We need a partition between the gears and the motor in a robot's leg drive. It keeps 25 g of grease off the winding.

Heights count from a shoulder in the aluminium housing, where the bore widens from 98 to 108 mm. The 108 bore runs up to the stator's core at 5.7 mm; the core is 110 across. The end winding, 75 to 103 mm across, hangs down to 1.7 mm. The rotor's hub turns above 4.2 mm. On the gear side, pin heads circle 0.4 mm below the shoulder.

A 17 mm shaft passes through the middle at up to 6750 rpm. The partition holds its lip seal, 17 × 23 × 3 mm. There's no pressure to speak of, and the drive gets warm. We build 200 drives a year.

Space decides this part: between pin heads and winding there are only 2.1 mm. The web is 1 mm thick and lies level with the shoulder, which leaves 0.4 mm to the pins and 0.7 mm to the winding.

The rim stands outside the winding, 1.5 mm thick and 5.6 mm high. It's caught between shoulder and stator core with 0.1 mm of play, so it needs no screws. Sealant fills the 0.05 mm gap in the bore.

In the middle a boss 27 mm across holds the seal with 0.04 mm of interference, against a 0.5 mm lip. It ends at 3.5 mm, 0.7 below the rotor's hub. The lip's hole is 19 mm, so it clears the shaft by 1 mm all round.

I turn it from 7075, which expands with the housing. Rim and seal seat come from one chucking, so the seal runs true to the shaft. The hollow between them is milled afterwards.

The part in FreeCAD (millimetres):

```python
"""Gear cover. Shuts the gears' grease off from the winding. Its rim is set in sealant under the stator, and its boss holds the shaft seal. The housing's shoulder lies at z = 50.3"""

import FreeCAD as App
import Part
from FreeCAD import Vector

PRESS = 0.04
BOND = 0.05
FLOAT = 0.1
COVER_D, COVER_Z, SHAFT_SEAL = 108, (50.3, 51.3), (17, 23, 3)  # the gears' room holds 25 g of polyurea EP grease NLGI 1
MAIN_MOTOR = dict(stack=(56, 81))


def turn(profile):
    """Revolves (diameter, z) corners, listed up the outside and down the bore."""
    points = [Vector(d / 2, 0, z) for d, z in profile]
    face = Part.Face(Part.makePolygon(points + points[:1]))
    return face.revolve(Vector(0, 0, 0), Vector(0, 0, 1), 360)


(front, back), rim, top, boss = COVER_Z, COVER_D - BOND, MAIN_MOTOR["stack"][0] - FLOAT, COVER_Z[0] + 0.5 + SHAFT_SEAL[2]
seat = SHAFT_SEAL[1] - PRESS
edge = 0.3  # lead-in

result = turn([
    (rim - 2 * edge, front), (rim, front + edge),
    (rim, top - edge), (rim - 2 * edge, top),
    (COVER_D - 3, top), (COVER_D - 3, back),
    (SHAFT_SEAL[1] + 4, back), (SHAFT_SEAL[1] + 4, boss),
    (seat + 2 * edge, boss), (seat, boss - edge),
    (seat, front + 0.5), (SHAFT_SEAL[0] + 2, front + 0.5),
    (SHAFT_SEAL[0] + 2, front),
])
Part.show(result)
```
